A server's main board stands 3 mm above a steel tray floor, and its soldered ends must never touch that floor. Design the insulator that lies on the floor.

Datum: the tray's lower front corner, x back, y up, in mm.
- Soldered area: x 124 to 574, y 8 to 247; also out to x 586 between y 93 and 190. The board's upper edge is notched from x 150 to 170.2, down to y 242.5, so nothing is soldered there.
- Standoffs, 4.2 across, at (130, 22), (131, 70), (141, 240), (333, 70), (333, 161), (333, 236.4), (500, 140), (578, 150), (504, 240), (504, 87), (522, 174), (522, 21), (328, 25), (382, 25), (567, 235), (567, 201), (567, 82), (567, 48).
- Two steel plates, 110 x 82, centred at (270, 142.6) and (432, 142.6), hang to 0.25 above the floor.
- Tabs on the upper wall overhang the floor from y 243.5 up, between x 152 and 168.2. The insulator comes in from above.

Air reaches 55 °C. We need 40,000 a year.

The sheet only has to insulate, so it can be thin: 0.25 mm flame-retardant polycarbonate, cut with a steel-rule die and bonded to the floor.

Under the two steel plates there is just 0.25 mm, which the film would fill completely. It therefore has a window of 112 x 84 mm at each, 1 mm clear all round.

The holes for the standoffs are 6 mm, which leaves 0.9 mm round each one, so the sheet drops over all eighteen without careful aiming. The narrowest web, between the hole at (130, 22) and the front edge, is 3 mm and survives cutting and handling.

A notch in the upper edge, from x 150 to 170.2 and down to y 242.5, lets the flat sheet pass the wall's tabs. From y 93 up, the rear edge steps out to x 586 to cover the longest part of the board. Outer corners have a 2 mm radius and those of the windows 3 mm.

CAD program (CadQuery, mm):

```python
"""Film."""

import cadquery as cq

FILM_T = 0.25
CATCH_TAB, CATCH_STOP, TAB_END = (162.2, 168.2), (152, 160.7), 243.5  # tabs of the tray's upper wall
BOARD_X = 124
CPU_Y = 142.6
CPU_X = (270, 432)
CPUS = [(x, CPU_Y) for x in CPU_X]
PLATE = (110, 82)
GUIDE_X = 560
GUIDE_Y = (218, 65)
GUIDE_SCREWS = [(7, -17), (7, 17)]
MEZZ_X = 497
MEZZ_SCREWS = [(7, 22), (25, -44), (90, 0)]
CARD_AT = (357, 35)
HOLDER_SCREWS = [(-29, -10), (25, -10)]
BOARD_SCREWS = [(130, 22), (131, 70), (141, 240), (333, 70), (333, 161), (333, 236.4), (500, 140), (578, 150)]
SPACERS = [*[(MEZZ_X + x, g + y) for g in GUIDE_Y for x, y in MEZZ_SCREWS[:2]],
           *[(CARD_AT[0] + x, CARD_AT[1] + y) for x, y in HOLDER_SCREWS]]
WING_SCREWS = [(GUIDE_X + x, g + y) for g in GUIDE_Y for x, y in GUIDE_SCREWS]
MOUNTS = BOARD_SCREWS + SPACERS + WING_SCREWS


def wall_notch(edge):
    """Lets board and film pass the tabs of the tray's upper wall."""
    front, rear = CATCH_STOP[0] - 2, CATCH_TAB[1] + 2
    return [(rear, edge), (rear, TAB_END - 1), (front, TAB_END - 1), (front, edge)]


plates = (
    cq.Workplane("XY")
    .pushPoints(CPUS)
    .rect(PLATE[0] + 2, PLATE[1] + 2)
    .extrude(FILM_T)
    .edges("|Z")
    .fillet(3)
)

result = (
    cq.Workplane("XY")
    .polyline([(BOARD_X, 8), (575, 8), (575, 93), (586, 93), (586, 247), *wall_notch(247), (BOARD_X, 247)])
    .close()
    .extrude(FILM_T)
    .edges("|Z")
    .fillet(2)
    .cut(plates)
    .faces(">Z")
    .workplane(origin=(0, 0, 0))
    .pushPoints(MOUNTS)
    .hole(6)
)
```
